Two of these stand side by side in a robot's telescopic tool shaft, 27 mm either side of its axis. A crosshead slides along them on plastic bushes with a 16.03 mm bore, and through those it passes the shaft's torque to the pair.

Each end sits in a keyed seat, and the two seats' floors are 539.6 mm apart. An end plug, made to suit your bore, fills the last 5 mm at each end and carries the key. Between the seats 475 mm of the tube is free.

The torque is 13 N m in normal use when the motor reaches its limit, and 31 N m in a rare brake stop, with the crosshead about halfway along. With the shaft fully extended each tube also twists with up to 15 N m. The tubes move with the tool, so mass matters. They are washed daily and run without grease. 300 a year.

The outside is set by the bushes at 16 mm, so what is left to choose is the wall. I take 1 mm, in stainless 304, sawn to 529.6 mm so that a 5 mm plug head at each end fills the seats.

Twisting is easy: 15 N m over 333 mm³ is 45 MPa. Bending at mid-span is the hard case. The motor's 13 N m puts 13 / 0.054 = 240 N on each tube. With both ends held, F·L/8 is 14 N m, and over a section modulus of 166 mm³ that is 86 MPa. The brake stop raises it to about 205 MPa, the proof stress of soft 304. I accept that for a rare event, and it has to be tested. A thicker wall would add mass to every pick.

The plugs are welded in first, with their keys held in one plane. Then the tube is straightened, ground and polished, because welding heat would spoil a finished sliding surface.

CAD program (OpenSCAD, mm):

```openscad
// Guide tube. Has a plug in each end, welded in a jig that clamps both tangs in one plane.
//
// After welding, the two tubes of a shaft are straightened, ground true to their tangs, and ground to one length over their plugs.

$fn = 96;

SHOULDER_R = 230;
SHOULDER_Z = -265;
ARM_L = 380;
ELBOW_DROP = 28;  // the robot's upper arm; its elbow's balls lie below the arm's axis
ARM_ANGLE = 1;
ROD_L = 900;
PLATE_R = 50;
FLANGE_FLOOR = -3;
FORK_L = 25;
GUIDE_D = 16;
TUBE_WALL = 1;
UPPER_HEAD_Z = -454;
UPPER_HEAD_H = 42;
BORE_FLOOR = 3;
END_PLUG_H = 5;

function polar(r, angle) = [r * cos(angle), r * sin(angle)];

function turned(point, angle) =
    let (c = polar(1, angle)[0], s = polar(1, angle)[1])
    [c * point[0] - s * point[1], s * point[0] + c * point[1]];

ELBOW = turned([-ARM_L, -ELBOW_DROP], ARM_ANGLE) + [-SHOULDER_R, SHOULDER_Z];
ELBOW_Y = ELBOW[0];
ELBOW_Z = ELBOW[1];
MOVER_Z = ELBOW_Z - sqrt(pow(ROD_L, 2) - pow(ELBOW_Y + PLATE_R, 2));
LOWER_JOINT_Z = MOVER_Z + FLANGE_FLOOR + FORK_L;
BRIDGE_Z = LOWER_JOINT_Z + FORK_L;
GUIDE_TOP = UPPER_HEAD_Z + UPPER_HEAD_H - BORE_FLOOR - END_PLUG_H;
GUIDE_FOOT = BRIDGE_Z + BORE_FLOOR + END_PLUG_H;
GUIDE_TUBE_L = GUIDE_TOP - GUIDE_FOOT;
d = GUIDE_D;
wall = TUBE_WALL;
length = GUIDE_TUBE_L;

linear_extrude(height = length)
    difference() {
        circle(r = d / 2);
        circle(r = d / 2 - wall);
    }
```
